This part turns the rotation of a toy's right wheel into the rocking of two leg levers. The datum is on the wheel's axis: x ahead, y up, z outward.

- Crank pin: 2.0 mm diameter, circling the axis at 1.5 mm radius, from z -1.6 to 1.1. The wheel is lowered in from above after this part.
- Rear channel: 2.3 mm wide about z 0, floor at y -7.0, with a roof at y -3.7 from x -14 to -11.6.
- A crossbeam at x 12 to 18.3, top at y -3.95, must be cleared.
- Two notches 2.3 mm wide about z -3.1, at x 29.9 and 44.8, floor at y -3.95.
- Levers: slots 2.1 mm wide, running along z, at x 15.1 and 44.8, z -3.1. The levers fill y -1.2 to 1.2.
- Stroke 1.5 mm each way, six times a second; 9.3 N at mid-stroke if the legs are held.
- 100,000 a year.

The part slides on plastic all its life, so I mould it in acetal, with everything from fork to pins in one piece.

The rear rail is 2 mm wide and 3 mm tall in its channel. At the forward end of the stroke 1.9 mm of it still lies under the roof. Ahead of the axle the bar steps up to pass 0.25 mm over the crossbeam, then 3.1 mm inward to the line of the notches.

The fork is open at the top with a flared mouth, so the crank pin enters as the wheel comes down. Its slot is 2.1 mm wide, which keeps lost motion small. With 9.3 N at the top of the crank's circle, a tine 2.55 mm wide and 2 mm thick sees 9.3 x 3.45 / 2.17 = 15 MPa.

Two 2 mm pins stand up through the lever slots and end 0.3 mm above the levers. The same force, 1.4 mm above a pin's root, gives 17 MPa.

CAD program (build123d, mm):

```python
"""Right drive bar."""

import math
from functools import cache
from build123d import *

WALL = 1.0
DRAFT = 0.7
BELLY = 2.0
FLOOR = BELLY + WALL
PLAY = 0.2  # between moulded pieces that run or slip together
SECTOR_M = 1.5
SECTOR_Z = 10
PIVOT_1, PIVOT_WAYS = (38.9, 37.8), [272, 263, 279]  # first pivot; direction from each pivot to the next
LEVER_Z = 10
LEVER_T = 2.4
LEVER_HUB_L = 7.7
FORKED = (1, 3)
SLOT_PLAY = 0.1
LEG_Z = LEVER_Z + LEVER_T / 2
PEDESTAL_TOP = LEVER_Z - (LEVER_HUB_L + PLAY) / 2
AXLE_Y = -22
TYRE_D = 20
AXLE_Z = TYRE_D / 2
CRANK_THROW, CRANK_PIN_D = 1.5, 2
BAR_X = 32.3
BAR_T = 2
BAR_H = 3
BAR_TAIL = 15
BAR_STEP = 8
BAR_PIN_D = 2
BAR_PIN_X, BAR_JOG, BAR_NOSE = 29.2, 2.2, 3.5  # ahead of the wheel the bar steps in to the line of the notches


def polar(r, angle, at=(0, 0)):
    return (at[0] + r * math.cos(math.radians(angle)), at[1] + r * math.sin(math.radians(angle)))


def box_outline(x0, x1, y0, y1):
    return [(x0, y0), (x1, y0), (x1, y1), (x0, y1)]


PIVOTS = [PIVOT_1]
for way in PIVOT_WAYS:
    PIVOTS.append(polar(SECTOR_M * SECTOR_Z, way, PIVOTS[-1]))


def lean(height, taper=DRAFT):
    return abs(height) * math.tan(math.radians(taper))


def flat(points, z):
    return Face(Wire.make_polygon([(x, y, z) for x, y in points]))


def prism(points, z0, z1, taper=0.0, true_at=None):
    """An outline drawn from z0 to z1. It narrows toward z1 by the taper, and has its size at z0 or at true_at."""
    with BuildPart() as body:
        extrude(flat(points, z0), abs(z1 - z0), dir=(0, 0, z1 - z0))
        if taper:
            neutral = Plane((0, 0, z0 if true_at is None else true_at), z_dir=(0, 0, z1 - z0))
            draft(body.faces().filter_by(Plane.XY, reverse=True), neutral, taper)
    return body.part


def post(at, d, z0, z1, taper=0.0, tip=0.0):
    """A round post or hole from z0 to z1, d across at z1 and wider toward z0 by the taper, with a chamfer at its tip."""
    r, back = d / 2, math.copysign(tip, z1 - z0)
    end = [(r, z1 - back), (r - tip, z1)] if tip else [(r, z1)]
    return turned([(0, z0), (r + lean(z1 - z0, taper), z0), *end, (0, z1)], at)


def turned(profile, at=(0, 0)):
    """A profile of radius and height, revolved about an upright axis."""
    with BuildPart() as body:
        with BuildSketch(Plane(origin=(*at, 0), x_dir=(1, 0, 0), z_dir=(0, -1, 0))):
            Polygon(*profile, align=None)
        revolve(axis=Axis((*at, 0), (0, 0, 1)))
    return body.part


@cache
def make_drive_bar_right():
    """A rail with a fork for the crank pin. Its front steps up over the crossbeam and in to the line of the notches, and has a pin for each slotted lever."""
    low, inward, (front_pin, rear_pin) = FLOOR + 0.05 - AXLE_Z, BAR_PIN_X - BAR_X, (PIVOTS[k][1] - AXLE_Y for k in FORKED)
    rail, raised, shoulder = low + BAR_H, PEDESTAL_TOP + 0.25 - AXLE_Z, LEVER_Z - LEVER_T / 2 - PLAY - AXLE_Z
    fork, slot, top = CRANK_PIN_D / 2 + 2.6, (CRANK_PIN_D + SLOT_PLAY) / 2, CRANK_THROW + 1.5
    with BuildPart() as bar:
        with BuildSketch():
            Polygon((-BAR_TAIL, low + 0.4), (0.4 - BAR_TAIL, low), (BAR_STEP, low), (BAR_STEP, raised - 0.4), (BAR_STEP + 0.4, raised), (rear_pin + BAR_JOG, raised), (rear_pin + BAR_JOG, shoulder), (fork + 1.5, shoulder), (fork, shoulder + 1.5),
                    (fork, top), (slot + 0.4, top), (slot, top - 0.6), (slot, -top + 0.2), (-slot, -top + 0.2), (-slot, top - 0.6), (-slot - 0.4, top), (-fork, top),
                    (-fork, rail + 2), (-fork - 2, rail), (0.6 - BAR_TAIL, rail), (-BAR_TAIL, rail - 0.6), align=None)
        extrude(amount=BAR_T / 2, both=True)
        add(prism(box_outline(rear_pin - BAR_JOG, rear_pin + BAR_JOG, raised, shoulder), inward, 0))
        add(prism(box_outline(rear_pin - BAR_JOG, front_pin + BAR_NOSE, raised, shoulder), inward - BAR_T / 2, inward + BAR_T / 2))
        pin = post((0, 0), BAR_PIN_D, shoulder, LEG_Z - AXLE_Z + 0.3, tip=0.25)
        with Locations([Location((x, 0, inward), (-90, 0, 0)) for x in (front_pin, rear_pin)]):
            add(pin)
    return bar.part


result = make_drive_bar_right()
```
